Turning this knob sets the volume on an electronic pipette; clicking it draws and dispenses. It tops a concentric encoder, above a black mode wheel.

Requirements, with heights from the shoulder where the shaft's flat begins:
- Shaft 3.5 mm across, 3 mm over the flat, ending 4.8 mm up.
- The wheel has a recess 10.9 mm across round the knob's foot. Its floor is 1 mm below the shoulder and its rim 0.7 mm above. The two turn independently and must not rub.
- Click: 0.5 mm of travel, up to 4 N, hundreds of times a day.
- Detents of up to 11 N mm, to be turned with at most 3 N at the fingertips.
- Easily told from the wheel at a glance.
- Pushed on by hand after the housing is closed; no play in rotation.
- Gloved hands, 70% ethanol wipes, 4 to 40 °C.
- Yearly need: 10,000.

The wheel's recess limits the foot of the knob, and the detent sets how small the rest may be. I make it 10.4 mm across at the foot, 0.25 mm clear all round, and taper it to 8.6 mm at the top. Just below the rounded edge there, 11 / 4.3 = 2.6 N turns it. Six shallow flutes help a gloved finger.

It is moulded in blue ABS, so the colour separates it from the black wheel. ABS under press-fit stress may suffer from ethanol, which is to be tested.

The hole is 4.8 mm deep, as long as the shaft above its shoulder. A click therefore goes straight into the shaft's end through 1.7 mm of solid crown, and doesn't push the knob further on. Three crush ribs, each 0.1 mm into the shaft, remove the play; a flat takes the torque.

The foot lies level with the shoulder, so 0.5 mm remains above the recess floor when the knob is clicked. A 3 mm deep ring-shaped groove thins the foot for moulding.

The part in FreeCAD (millimetres):

```python
"""Volume knob."""

import FreeCAD as App
import Part
from FreeCAD import Vector

KNOB_Y = 115.2
KNOB_D = 10.4
KNOB_HEIGHT = 6.5
RIB_R = 0.4
CRUSH = 0.1
KNOB_SHAFT = (3.5, 3, 120)

ORIGIN = Vector(0, 0, 0)
AXIS = Vector(0, 1, 0)


def ribbed_bore(d, over_flat, depth):
    """A seat for a shaft. Three ribs stand into the shaft, and are crushed by it; a flat takes the torque."""
    bore = Part.makeCylinder(d / 2 + 0.03, depth, ORIGIN, AXIS)
    flat = Part.makeBox(d, depth, d, Vector(-d / 2, 0, -(over_flat + 0.03 + d / 2)))
    rib = Part.makeCylinder(RIB_R, depth, Vector(0, 0, d / 2 + RIB_R - CRUSH), AXIS)
    return bore.cut([flat] + [rib.rotated(ORIGIN, AXIS, 120 * k) for k in range(3)])


def fluted_cone(d, top_d, height, flutes, flute_r, deep):
    cone = Part.makeCone(d / 2, top_d / 2, height, ORIGIN, AXIS)
    top_edges = [e for e in cone.Edges if e.CenterOfMass.y > height - 0.01]
    cone = cone.makeFillet(d / 14, top_edges)
    sections = []
    for y, radius in ((-0.1, d / 2 - deep / 2), (height + 0.1, top_d / 2 - deep)):
        circle = Part.makeCircle(flute_r, Vector(0, y, radius + flute_r), AXIS)
        sections.append(Part.Wire([circle]))
    flute = Part.makeLoft(sections, True)
    return cone.cut([flute.rotated(ORIGIN, AXIS, 360 * k / flutes) for k in range(flutes)])


d, flat, end = KNOB_SHAFT
knob = fluted_cone(KNOB_D, 8.6, KNOB_HEIGHT, 6, 3, 0.4)
groove = Part.makeCone(KNOB_D / 2 - 1.3, 3.5, 3, ORIGIN, AXIS).cut(
    Part.makeCone(d / 2 + 0.9, d / 2 + 1, 3, ORIGIN, AXIS)
)
knob = knob.cut(groove)
knob = knob.cut(ribbed_bore(d, flat, end - KNOB_Y))

result = knob
Part.show(result)
```
